This board closes a slant-front desk and carries a bookcase, 1,100 N with its books, that stands from y = 264 to 520 (y runs back from the desk's front) on six 4 x 40 screws at x = 0 and ±440, y = 304 and 464, which enter by 20 mm. The desk's sides, 1,026 apart, have an 8 mm dowel hole at y = 255, level with the middle of the board's thickness, and, from y = 273 back, a groove 8 deep and 11.2 high, level with the board's lower half; the rear posts begin at x = ±469, y = 454. A lid sloping at 53 degrees laps the front edge, in a plane that meets the upper face at y = 223.4; its shoulder, square to the slope, is 21.6 mm down that plane, and its 16 x 3 bolt, at x = 0, enters 4.4 mm, 7.5 to 10.5 below the plane. The top sinks 4.3 mm in dry months; 40 a year.

The top has to carry weight and still move. I edge-glue it from cherry boards, 22 mm thick, with the grain from side to side. Dowels fix it at y = 255. Behind them, 11 mm thick tongues, 155 long, slide in the grooves, carry the load and stop the top from lifting: 550 N on each is 550/(155 x 11) = 0.3 MPa of shear. Notches clear the fronts of the rear posts by 3 mm, for (451 - 255) x 1.1% = 2.2 mm of swelling. Beside the posts they are cut to x = ±468.5, which leaves 0.5 mm of play at each: the board is 937 mm long there, and the space between the posts 938 mm. Cut to x = ±469, it would fill that space and could bind as it sinks.

The front edge is sawn to the lid's slope, then cut back square to it, 3.6 mm from the lid's shoulder. Sinking 4.3 mm closes that gap by 4.3 x sin 53° = 3.4 mm. It also moves the lock's mortise 2.6 mm across the bolt, so the mortise has 3 mm of play on that side, with 4.5 mm of wood left under the sloping edge.

CAD program (OpenSCAD, mm):

```openscad
// Desk top. Dowelled to the sides at the front; behind that, its tongues carry the bookcase and hold it down, and slide in their grooves.

$fn = 96;
eps = 0.01;

FIT = 0.1;  // play between the end of a tongue and the bottom of its groove
CORNER = 4;  // radius that the router leaves in mortises and at the roots of tenons
MOVE = 3;  // room for a wide board to swell
SLIDE = 0.5;  // play beside each rear post, so that the top can sink past it
HOUSING = 8;
DOWEL = 8;
DOWEL_L = 40;
WIDTH = 1070;
DEPTH = 520;
POST = 66;
BOARD = 22;
WRITE_Z = 174;
TOP_Z = 492;
WALL = WIDTH / 2 - BOARD;
INNER = WIDTH / 2 - POST;
TOP_TONGUE = [285, 440];
TOP_DOWEL = [WALL - 4, 255];
SLOPE = 53;
REBATE = 12;
SHOULDER = 367.5;
PIN_GAP = 1.2;
LID_GAP = 3.6;  // room for the top to sink, at the lid's shoulder
BOLT_PLAY = [0.6, 3];  // the same, behind and before the lock's bolt
SLOPE_Z = WRITE_Z + (REBATE + PIN_GAP * sin(SLOPE)) / cos(SLOPE);
TOP_Y = (TOP_Z - SLOPE_Z) / tan(SLOPE);
CASE_D = 256;
CASE_T = 20;
CASE_SCREWS = [for (x = [-440, 0, 440], y = [40, 200]) [x, y]];
HALF = BOARD / 2;
PLATE = 1.5;
THROW = 8;
BOLT_W = 16;
BOLT_T = 3;
CASE_SCREW = [4, 40];

// A tenon along x, with the router's radius at its root.
module tenon(width, length, height) {
    half = width / 2;
    step = 360 / $fn;
    linear_extrude(height)
        polygon(concat(
            [[-eps, -half - CORNER]],
            [for (a = [180 : -step : 90])
                [CORNER + CORNER * cos(a), -half - CORNER + CORNER * sin(a)]],
            [[length, -half], [length, half]],
            [for (a = [270 : -step : 180])
                [CORNER + CORNER * cos(a), half + CORNER + CORNER * sin(a)]],
            [[-eps, half + CORNER]]
        ));
}

module rounded_rect(size, r) {
    offset(r = r) offset(delta = -r) square(size, center = true);
}

module both_sides() {
    children();
    mirror([1, 0, 0]) children();
}

// Places its children in the frame of the sloping lid.
module lid() {
    translate([0, -PIN_GAP, WRITE_Z + BOARD - TOP_Z])
        rotate([SLOPE, 0, 0])
            children();
}

module board() {
    rotate([90, 0, 90])
        linear_extrude(2 * WALL, center = true)
            polygon([
                [TOP_Y - BOARD / tan(SLOPE), 0],
                [DEPTH, 0],
                [DEPTH, BOARD],
                [TOP_Y, BOARD]
            ]);
}

// Clears the rear posts, whose innermost edges are rounded to suit.
module notches() {
    both_sides()
        translate([INNER + POST, DEPTH, -eps])
            linear_extrude(BOARD + 2 * eps)
                rounded_rect([2 * (POST + SLIDE), 2 * (POST + MOVE)], CORNER);
}

module tongue() {
    translate([WALL, (TOP_TONGUE[0] + TOP_TONGUE[1]) / 2, 0])
        tenon(TOP_TONGUE[1] - TOP_TONGUE[0], HOUSING - FIT, HALF);
}

module dowel() {
    translate([TOP_DOWEL[0], TOP_DOWEL[1], HALF])
        rotate([0, 90, 0])
            cylinder(d = DOWEL, h = DOWEL_L + 2, center = true);
}

module bolt_mortise() {
    behind = BOLT_PLAY[0];
    before = BOLT_PLAY[1];
    lid()
        translate([0, SHOULDER, PLATE + (BOLT_T + before - behind) / 2])
            rotate([-90, 0, 0])
                linear_extrude(THROW + LID_GAP)
                    rounded_rect([BOLT_W + 6, BOLT_T + before + behind], 2);
}

// Pilot holes for the wood screws that come down through the bottom of the bookcase.
module pilots() {
    depth = CASE_SCREW[1] + 0.7 - CASE_T;
    translate([0, DEPTH - CASE_D, BOARD - depth])
        for (p = CASE_SCREWS)
            translate(p)
                cylinder(d = round(0.7 * CASE_SCREW[0] * 10) / 10, h = depth + eps);
}

difference() {
    union() {
        board();
        both_sides() tongue();
    }
    lid()
        translate([-WIDTH / 2, 0, -BOARD])
            cube([WIDTH, SHOULDER + LID_GAP, 2 * BOARD]);
    notches();
    both_sides() dowel();
    bolt_mortise();
    pilots();
}
```
